The lid of a robotic mower's dry chassis; it carries the controls and three mounts for a floating shell. Datum: ground under the rear axle's middle, y rearward, z up, mm.

1. Seal on the tub's 4.2-wide sponge at z=150, just outside (±92,-386), (±92,-305), (±132,-255), (±132,-100), (±154,-72), (±154,88), corners rounded to 14; the tub's wall runs 3.5 inward from there. Seventeen tub bosses take 4.2 screws: (±66,-397.5), (±103.5,-320), (±143.5,-240/-175/-110), (±165.5,-56/60), (±100,99.5), (0,99.5).
2. At (0,-338) and (±112,40), 60×42.4 yokes slide ±10 along y on z=137.2. Caps 70×93 seat at z=153, screwed at y±39, pulling up 150 N each. Sensor boards hang below, tops at z=127.2, holes x±14.5.
3. M12 switches seat at z=158.7: (-56,-352), (±125,-32).
4. Display: holes (±44,-52.5/12.5), window 72×40 at (0,-20), board top z=203. Key board: holes (0/±50,25/49), top z=204.3; keys x=±11/±33, y=28/44. An 84×52×1 pane over the display and a 112×108 film over the keys are glued on top and keep water out.
5. Dial shaft Ø13 at (0,-236), dial underside z=218.3; gauge foot Ø16 at (-40.5,-177), where a pointer on the cutter, up to Ø4.4, rises through the lid to z=255; M16 socket at (-104,-142).
6. The rest of the cutter reaches z=199 below; the shell's floor is at z=221.5, its ribs beside the dial and its sprue stub at (10,-178) reach down to z=216.5.
7. IP44; 15,000 yearly.

So many seats at different heights suit one injection moulding. PC-ABS keeps the long sealing face flat and takes thread-forming screws.

The plate is 3 mm thick and lies flat on the sponge; a lip below it locates it in the tub. A dome rises to z=214. Its ceiling at 211 leaves 12 mm over the raised cutter, and holds the display and key board on posts.

The three pockets sink below the plate, each with a 3 mm floor. Their ends stop the yoke after 10 mm. The cap screws pull 75 N each, so their bosses are 13.5 mm deep and tied to the pocket by ribs. Hollow towers lift the switches to z=158.7, with room inside for a nut.

The dial's bush stands 4 mm above the dome, with a seat for an O-ring, so water on the dome does not stand at the shaft. The melt enters at the dome's middle; the sprue's stub stays there at z=218, under the shell's floor.

CAD program (build123d, mm):

```python
"""Upper frame."""

import math
from build123d import *

WALL = 3
THIN, SKIRT_WALL = 2.5, 3.8  # walls of the switch towers, and of the shell's deck that presses on the switches
DRAFT = 1
RIB_DRAFT = 0.6
ROOT_R = 1.5
THIN_ROOT_R = 1.2
SIDES = (1, -1)
BIG = (4.2, 3.4, 4.6, 8.6)
SMALL = (2.9, 2.3, 3.3, 6)
BRIDGE_Z = 176
TUB = [(0, -386), (92, -386), (92, -305), (132, -255), (132, -100), (154, -72), (154, 88), (0, 88)]
TUB_R = 14
TUB_WALL = 3.5
RIM_Z = 150
RIM_W = 7.7
FRAME_SCREWS = [(s * x, y) for x, y in [(66, -397.5), (103.5, -320), (143.5, -240), (143.5, -175), (143.5, -110), (165.5, -56), (165.5, 60), (100, 99.5)] for s in SIDES] + [(0, 99.5)]
SHELF_Z = RIM_Z + WALL
DOME_W, DOME_FRONT, DOME_REAR, DOME_Z, DOME_DRAFT, DOME_R = 152, -272, 84, 214, 4, 12
M12_HOLE = 12.3
M16_HOLE = 16.3
STOP_SOCKET = (-104, -142, SHELF_Z)
LID_FORKS, SPRUE_AT = [(104, y) for y in (-225, -120)], (0, -104)  # the upper frame's leads are tied in these forks
GASKET_SET = 1.3
CUTTER_Y = -170
MODULE = 1.5
NUT_TEETH = 70
PINION_TEETH = 18
DIAL_Y = CUTTER_Y - MODULE * (NUT_TEETH + PINION_TEETH) / 2
DIAL_SHAFT = 13
DIAL_Z = DOME_Z + 4.3
GAUGE_AT = (-40.5, -7)
GAUGE_BORE = 6.4
GAUGE_FOOT = (16, 1.2)
MOUNTS = [(0, -338), (112, 40), (-112, 40)]
FLOAT = 10
POCKET_DEPTH = 17.1
CAP_SCREW_Y = 39
POCKET_Z, POCKET_R = SHELF_Z + GASKET_SET - POCKET_DEPTH, 1  # the yoke's runners are rounded to clear the corners of the floor
YOKE = (60, 42.4)
YOKE_WEB = (8.9, 10.9)
PLUNGER_TOP = 17.5
SWITCH_WELL = 24
LIFT_PRESS = 4
LIFT_SWITCHES = [(x, y, BRIDGE_Z - SKIRT_WALL - PLUNGER_TOP + LIFT_PRESS) for x, y in [(-56, -352), (125, -32), (-125, -32)]]
BOARD_POST = 7
HALL_HOLES = [(s * 14.5, 0) for s in SIDES]
HALL_CEILING = POCKET_Z - WALL  # each bump sensor lies 12 under its magnet, in 10 mT
LCD_Y = -20
LCD_HOLES = [(a * 44, b * 32.5) for a in SIDES for b in SIDES]
LCD_VIEW = (72, 40)
LCD_POST = 8
KEY_Y = 37
KEY_POST = 6.7
KEY_HOLES = [(x, b * 12) for x in (50, 0, -50) for b in SIDES]
KEYS = [(x, y) for y in (-9, 7) for x in (-33, -11, 11, 33)]
KEY_OPENING = (15, 13)
PANE = (84, 52)
PANE_T = 1


def lean(height, draft=DRAFT):
    return abs(height) * math.tan(math.radians(draft))


def both_sides(half):
    """A whole outline from its right half, which starts and ends on the middle line."""
    return [*half, *[(-x, y) for x, y in half[-2:0:-1]]]


def outline(points, radius=0, grow=0):
    """A sketch through these corners, rounded, and offset outward by grow."""
    with BuildSketch() as sketch:
        with BuildLine():
            Polyline(*points, close=True)
        make_face()
        if radius:
            fillet(sketch.vertices(), radius)
        if grow:
            offset(amount=grow)
    return sketch.sketch


def window(width, length, radius, x=0, y=0):
    with BuildSketch() as sketch:
        with Locations((x, y)):
            RectangleRounded(width, length, radius) if radius else Rectangle(width, length)
    return sketch.sketch


def section(points):
    """A sketch of (radius, z) corners, to revolve about z."""
    return Plane.XZ * outline(points)


def drafted(sketch, wide, narrow, draft=DRAFT):
    """The sketch, extruded from z = wide to z = narrow with draft."""
    face = Pos(0, 0, wide) * sketch.face()
    if face.normal_at().Z * (narrow - wide) < 0:
        face = -face
    return Solid.extrude_taper(face, (0, 0, narrow - wide), draft)


def rib(a, b, root, tip, thickness=2):
    """A drafted rib from a to b in plan, so thick at z = root."""
    way = Vector(*b) - Vector(*a)
    side = Vector(-way.Y, way.X).normalized() * thickness / 2
    return drafted(outline([Vector(*a) - side, Vector(*b) - side, Vector(*b) + side, Vector(*a) + side]), root, tip, RIB_DRAFT)


def turned(points):
    return Solid.revolve(section(points).face(), 360, Axis.Z)


def post(d, tip, root, draft=RIB_DRAFT):
    """A drafted round post, d across at z = tip."""
    return turned([(0, tip), (d / 2, tip), (d / 2 + lean(root - tip, draft), root), (0, root)])


def bore(d, mouth, floor, lead=0.4, draft=0):
    """A round hole with a lead-in, d across at z = mouth."""
    way = math.copysign(1, floor - mouth)
    return turned([(0, mouth), (d / 2 + lead, mouth), (d / 2, mouth + way * lead), (d / 2 - lean(floor - mouth, draft), floor), (0, floor)])


def boss(screw, tip, root):
    return post(screw[3], tip, root)


def pilot(screw, mouth, floor):
    return bore(screw[1] + 0.1, mouth, floor, draft=RIB_DRAFT)


def hole(d, z0, z1):
    return Solid.make_cylinder(d / 2, abs(z1 - z0), Plane.XY.offset(min(z0, z1)))


def domed(body, radius, end=-1):
    """The body with the edges of its top rounded; end=0 rounds those of its foot."""
    return body.fillet(radius, body.edges().group_by(Axis.Z)[end])


def roots(builder, *levels):
    """The edges along which the last feature meets the piece; with levels, those at these heights."""
    edges = builder.edges(Select.NEW)
    return edges.filter_by(lambda edge: any(abs(edge.center().Z - z) < 0.01 for z in levels)) if levels else edges


def switch_well(top, foot, wall=0):
    """A hollow tower for a plunger switch, or the room so far inside it."""
    return domed(post(SWITCH_WELL + 2 * (THIN - wall), top - wall, foot, DRAFT), THIN_ROOT_R + THIN - wall)


def tub_plan(grow=0):
    return outline([p for p in both_sides(TUB) if p[0]], TUB_R, grow)


def dome_body(wall=0):
    """The upper frame's dome, or the room so far inside it."""
    with BuildPart() as dome:
        add(drafted(window(DOME_W - 2 * wall, DOME_REAR - DOME_FRONT - 2 * wall, 26 - wall, y=(DOME_FRONT + DOME_REAR) / 2), RIM_Z, DOME_Z - wall, DOME_DRAFT))
        fillet(dome.edges().group_by(Axis.Z)[-1], DOME_R - wall)
    return dome.part


def pocket_body(wall=0):
    """A shell mount's pocket, grown by wall: the yoke meets its ends after the float."""
    top = lean(SHELF_Z - POCKET_Z - YOKE_WEB[0]) + wall
    return domed(drafted(window(YOKE[0] + 0.7 + 2 * top, YOKE[1] + 2 * FLOAT + 0.1 + 2 * top, 1.4 + wall), SHELF_Z, POCKET_Z - wall), POCKET_R + wall, 0)


def hall_place(x, y):
    """A Hall board hangs under a mount's pocket with its parts downward."""
    return Pos(x, y, HALL_CEILING - BOARD_POST) * Rot(0, 180, 0)


ceiling = DOME_Z - WALL
posts = [((hall_place(*mount) * Pos(x, y)).position, HALL_CEILING) for mount in MOUNTS for x, y in HALL_HOLES]
posts += [(Vector(x, LCD_Y + y, ceiling - LCD_POST), ceiling) for x, y in LCD_HOLES] + [(Vector(x, KEY_Y + y, ceiling - KEY_POST), ceiling) for x, y in KEY_HOLES]
cap_screws = [(x, y + s * CAP_SCREW_Y) for x, y in MOUNTS for s in SIDES]
with BuildPart() as frame:
    with BuildSketch(Plane.XY.offset(RIM_Z)):
        add(tub_plan(RIM_W))
        with Locations(*FRAME_SCREWS):
            Circle(5.2)
            Circle(BIG[2] / 2, mode=Mode.SUBTRACT)
    extrude(amount=WALL, dir=(0, 0, 1))
    extrude(Pos(0, 0, RIM_Z) * (tub_plan(-TUB_WALL - 0.4) - tub_plan(-TUB_WALL - 2.4)) - Pos(0, 0, RIM_Z) * window(400, 200, 0, y=90) - Pos(0, 0, RIM_Z) * window(100, 60, 0, y=-386), amount=WALL, dir=(0, 0, -1))  # a lip locates it in the tub
    add([dome_body(), *[Pos(*mount) * pocket_body(WALL) for mount in MOUNTS], *[Pos(x, y) * switch_well(z, SHELF_Z - 1) for x, y, z in LIFT_SWITCHES]])
    fillet(roots(frame, RIM_Z, SHELF_Z), ROOT_R)
    add([rib((s * 70, y), (s * 128, y), SHELF_Z - 1, SHELF_Z + 7) for s in SIDES for y in (-240, -175, -110, -56)])
    add(dome_body(WALL), mode=Mode.SUBTRACT)
    for x, y, z in LIFT_SWITCHES:
        add([Pos(x, y) * switch_well(z, RIM_Z, THIN), Pos(x, y) * hole(M12_HOLE, z - THIN, z)], mode=Mode.SUBTRACT)
    add([rib((x + a, y - 4), (x + a, y + 4), RIM_Z + 1, RIM_Z - 12) for x, y in LID_FORKS for a in (4.5, -4.5)])
    add(Pos(*SPRUE_AT) * post(6, DIAL_Z - 0.3, DOME_Z - 1, 3))  # what is left of the sprue
    with Locations(*cap_screws):
        add(boss(BIG, SHELF_Z - 13.5, RIM_Z + 1))
    add([rib((x, y + s * (CAP_SCREW_Y - 6)), (x, y + s * (CAP_SCREW_Y - 3)), RIM_Z + 1, SHELF_Z - 13.5, 4.6) for x, y in MOUNTS for s in SIDES])  # these tie the bosses to the pockets
    add([Pos(p.X, p.Y) * boss(SMALL, p.Z, top + 1) for p, top in posts])
    with Locations((0, DIAL_Y)):  # the dial's bush, with a seat for its O-ring
        add(turned([(0, DOME_Z - 9), (9.4, DOME_Z - 9), (9.6, ceiling), (11.2, ceiling), (11.2, DOME_Z + 1), (11, DIAL_Z - 0.3), (0, DIAL_Z - 0.3)]))
        add([bore(DIAL_SHAFT + 0.55, DOME_Z - 9, DIAL_Z, 0.8, RIB_DRAFT), bore(DIAL_SHAFT + 3.2, DIAL_Z - 0.3, DIAL_Z - 2.9)], mode=Mode.SUBTRACT)
    with Locations(*MOUNTS):
        add(pocket_body(), mode=Mode.SUBTRACT)
    add([Pos(x, y) * pilot(BIG, SHELF_Z, SHELF_Z - 11.3) for x, y in cap_screws] + [Pos(p.X, p.Y) * pilot(SMALL, p.Z, p.Z + 8.5) for p, _ in posts], mode=Mode.SUBTRACT)
    with BuildSketch(Plane.XY.offset(ceiling)):
        with Locations((0, LCD_Y)):
            RectangleRounded(*LCD_VIEW, 2)
        with Locations(*[(x, KEY_Y + y) for x, y in KEYS]):
            RectangleRounded(*KEY_OPENING, 4)
    extrude(amount=WALL, mode=Mode.SUBTRACT)
    add(Pos(*STOP_SOCKET) * hole(M16_HOLE, -WALL, 0), mode=Mode.SUBTRACT)
    with Locations((GAUGE_AT[0], CUTTER_Y + GAUGE_AT[1])):  # the height gauge's seat, and a lead-in for its pointer
        add([bore(GAUGE_FOOT[0] + 0.2, DOME_Z, DOME_Z - GAUGE_FOOT[1], 0.3), bore(GAUGE_BORE, ceiling, DOME_Z, 1)], mode=Mode.SUBTRACT)
    extrude(Pos(0, LCD_Y, DOME_Z) * window(PANE[0] + 0.6, PANE[1] + 0.6, 3.3), amount=-PANE_T, mode=Mode.SUBTRACT)

result = frame.part
```
